The lift motor of an inspection crawler lies beside its lead screw and drives it through a pair of gears. Design the gear on the motor's shaft. Distances run back from the gear plate's rear face.

- Motor shaft: 6 mm, with a flat 2.5 from its axis, ending at 12.
- Mating gear on the screw: steel, module 1, 24 teeth, 20°, with its teeth from 7 to 13.
- Centre distance 24 mm; both shafts turn at the same speed.
- Torque 0.8 N m rated, 1.2 N m at the current limit, both ways, at 110 rpm.
- The gear must come off the shaft so that the motor can be changed.
- Dry, closed housing; 60 a year.

Equal speed at 24 mm centres fixes the teeth: module 1, 24 of them, 6 mm wide to match the mate. At 1.2 N m the tooth force is 100 N on a 12 mm radius, and the root sees 100 / (6 × 1 × 0.34) = 49 MPa. Plain C45 carries that without hardening.

What remains is how it grips the shaft. The teeth start 7 mm behind the gear plate, and that gap takes a hub of 16 mm diameter, 6 long, which ends 1 mm short of the plate. An M3 set screw through the hub bears on the shaft's flat, at 4 mm from the plate. It carries torque both ways and lets the gear slide off again. The hub's 5 mm wall gives the screw its thread, clear of the teeth.

The blank is turned and its bore reamed in line with the outside. Then the teeth are hobbed.

The part in FreeCAD (millimetres):

```python
"""Lift gear. The gear plate's rear face lies at z = 39.5, and the brief's distances run from it towards -z."""

import math
import FreeCAD as App
import Part
from FreeCAD import Vector

GEAR_PLATE_Z = 39.5
LIFT_M = 1
LIFT_TEETH = 24
LIFT_SET_Z = 35.5
THRUST_T = 7
LIFT_GEAR_W = 6
LIFT_GEAR_Z = (GEAR_PLATE_Z - THRUST_T - LIFT_GEAR_W, GEAR_PLATE_Z - THRUST_T)
X = Vector(1, 0, 0)
Z = Vector(0, 0, 1)


def flank(module, teeth, backlash):
    """Radius and half the tooth's angle along an involute flank of 20 degrees, from root to tip."""
    pitch_r, angle = module * teeth / 2, math.radians(20)
    base, root, tip = pitch_r * math.cos(angle), pitch_r - 1.25 * module, pitch_r + module
    involute = lambda a: math.tan(a) - a
    half = lambda r: (math.pi * module - backlash) / (4 * pitch_r) + involute(angle) - involute(math.acos(min(base / r, 1)))
    start = max(base, root + 0.3 * module)
    return [(r, half(r)) for r in (root, start, (start + tip) / 2, tip)]


def tooth_gaps(module, teeth, z):
    """The gaps of a spur gear that has a tooth on +x."""
    side = []
    for r, a in flank(module, teeth, 0.16 * module):
        angle = math.pi / teeth - a
        side.append(Vector(r * math.cos(angle), r * math.sin(angle), z))
    other = [Vector(p.x, -p.y, p.z) for p in side]
    gap = Part.Face(Part.Wire([
        Part.makePolygon([side[1], side[0], other[0], other[1]]),
        Part.Arc(other[1], other[2], other[3]).toShape(),
        Part.makePolygon([other[3], other[3] + X * module, side[3] + X * module, side[3]]),
        Part.Arc(side[3], side[2], side[1]).toShape(),
    ]))
    return [gap.rotated(Vector(0, 0, 0), Z, (k + 0.5) * 360 / teeth) for k in range(teeth)]


LIFT_TIP_D = LIFT_M * (LIFT_TEETH + 2)
LIFT_GEAR_H = GEAR_PLATE_Z - 1 - LIFT_GEAR_Z[0]

# Toothed disc, hub and bore
gear = Part.makeCylinder(LIFT_TIP_D / 2, LIFT_GEAR_W, Vector(0, 0, LIFT_GEAR_Z[0]))
hub = Part.makeCylinder(16 / 2, GEAR_PLATE_Z - 1 - LIFT_GEAR_Z[1], Vector(0, 0, LIFT_GEAR_Z[1]))
gear = gear.fuse(hub).removeSplitter()
gear = gear.cut(Part.makeCylinder(6 / 2, LIFT_GEAR_H + 2, Vector(0, 0, LIFT_GEAR_Z[0] - 1)))

# Both ends of the bore and the hub's outer rim
rims = [e for e in gear.Edges if isinstance(e.Curve, Part.Circle)
        and (e.Curve.Radius < 4 or e.CenterOfMass.z > GEAR_PLATE_Z - 1.1)]
gear = gear.makeChamfer(0.3, rims)

# The seam of the disc lies in a tooth gap
gear = gear.rotated(Vector(0, 0, 0), Z, 180 + 180 / LIFT_TEETH)
gear = gear.cut([gap.extrude(Z * LIFT_GEAR_W) for gap in tooth_gaps(LIFT_M, LIFT_TEETH, LIFT_GEAR_Z[0])])
gear = gear.cut(Part.makeCylinder(3 / 2, 8, Vector(0, 0, LIFT_SET_Z), X))  # M3

result = gear
Part.show(result)
```
